The front ends of four ramp rails in an elliptical trainer must be tied together and lifted near the middle. The rails are 30 x 30 mm steel tubes that butt against the cross-member's rear face, centred 85 and 185 mm either side of the machine's centre plane; two lifting lugs, 8 mm thick and 30 mm long, stand on its top at 29 mm either side, and a plastic cover is held down on the top by M5 screws at ±90 mm. When the user stands on one pedal, both rails of that side press down with 440 N each, and 168 N m of twist passes between them and the lugs, over 1.5 million strides. Yearly need: 2,000.

Twist and bending act together here, so a closed section is the right one. I take S235 square tube, 30 x 30 x 4, which lines up with the rails, sawn to 410 mm so that it runs 5 mm past the outer rails for the weld.

At a lug the bending moment is 440 x (156 + 56) = 93 N m, or about 33 MPa. The twist gives 168,000 / (2 x 26² x 4) = 31 MPa of shear, and together they make about 63 MPa. A 2.5 mm wall would raise that to nearly 90 MPa right beside the welds, which see it at every stride, so I keep 4 mm.

The top wall alone is drilled 7 mm at ±90 mm for M5 rivet nuts, of the long kind that grips a 4 mm wall. The cover's screws can then go in from above after powder coating.

The model, in CadQuery:

```python
"""Ramp bridge."""

import cadquery as cq

SIDES = -1, 1
RAIL = (30, 30, 2.5)
RIVET_HOLE = 7
BRIDGE = (*RAIL[:2], 4)
ARM_Y = 135
ROLLER_Y = 50
HOOD_SCREWS = [(10, -90), (10, 90)]
RAIL_YS = [s * ARM_Y + k * ROLLER_Y for s in SIDES for k in SIDES]
HINGE_Y = RAIL_YS[-1] + RAIL[0] / 2 + 5


def box_tube(plane, section, start, end):
    w, h, wall = section
    profile = cq.Workplane(plane).workplane(offset=start)
    outer = profile.rect(w, h).extrude(end - start).edges("|Y").fillet(wall + 2)
    inner = (
        profile.rect(w - 2 * wall, h - 2 * wall)
        .extrude(end - start)
        .edges("|Y")
        .fillet(2)
    )
    return outer.cut(inner)


rivet_holes = (
    cq.Workplane("XY")
    .pushPoints([(0, y) for _, y in HOOD_SCREWS])
    .circle(RIVET_HOLE / 2)
    .extrude(30)
)

result = box_tube("ZX", BRIDGE, -HINGE_Y, HINGE_Y).cut(rivet_holes)
```
